Between a rover's mast and its bought pan-tilt camera head we need an adapter. The two have different screw patterns, and the head's base covers the mast's screws.

Take the mast's axis as centre and the head's seat as height zero.
- Head, above: a flat base 76 mm square with four M5 threads, 8 mm deep, at 29 mm each way from the centre.
- Mast, below: a flat end face at −6 mm, 48 mm in diameter, with four M5 threads, 12 mm deep, on a 35 mm circle, the first straight behind the axis. Lower down the mast widens to 53 mm.

The head can be fitted only after the adapter is on the mast, and it must come off alone. With its sensors it weighs 3.5 kg; the joint sees 4.5 N m of bending and 4 N m of twist. Dry indoor yard. Two a year.

Two flat faces 6 mm apart call for a flat plate. It is cut by laser from 6 mm 6061-T6, drilled and countersunk in a jig, and tumbled.

The mast's screws go in first, from above, and the head's base then sits on them. Their four holes are therefore countersunk to 11.2 mm, the full width of an M5 head, so the heads lie flush. The head is held from below through four 5.5 mm holes. These are 41 mm from the axis, and the mast's widest part ends at 26.5 mm, so a key reaches them and the head comes off alone.

With M5 × 12 screws, 6 mm engages in the head's 8 mm threads; with M5 × 16, 10 mm engages in the mast's 12 mm.

The plate is 104 mm square, 14 mm wider than the base on each side, with 14 mm corner radii. Each corner also has a 9 mm hole.

The model, in CadQuery:

```python
"""Head plate."""

import cadquery as cq

CLEAR = {2: 2.4, 3: 3.4, 4: 4.5, 5: 5.5, 6: 6.6, 8: 9}

HEAD_PLATE_W = 104
HEAD_PLATE_T = 6
HEAD_PLATE_CORNER = 14

ears = HEAD_PLATE_W - 2 * HEAD_PLATE_CORNER

plate = (
    cq.Workplane("XY")
    .rect(HEAD_PLATE_W, HEAD_PLATE_W)
    .extrude(-HEAD_PLATE_T)
    .edges("|Z")
    .fillet(HEAD_PLATE_CORNER)
    .faces(">Z")
    .workplane(origin=(0, 0, 0))
    .rarray(ears, ears, 2, 2)
    .hole(2 * 4.5)
    .faces(">Z")
    .workplane(origin=(0, 0, 0))
    .polarArray(35 / 2, 0, 360, 4)
    .cskHole(CLEAR[5], 11.2, 90)
    .faces(">Z")
    .workplane(origin=(0, 0, 0))
    .rarray(2 * 29, 2 * 29, 2, 2)
    .hole(CLEAR[5])
)

result = plate
```
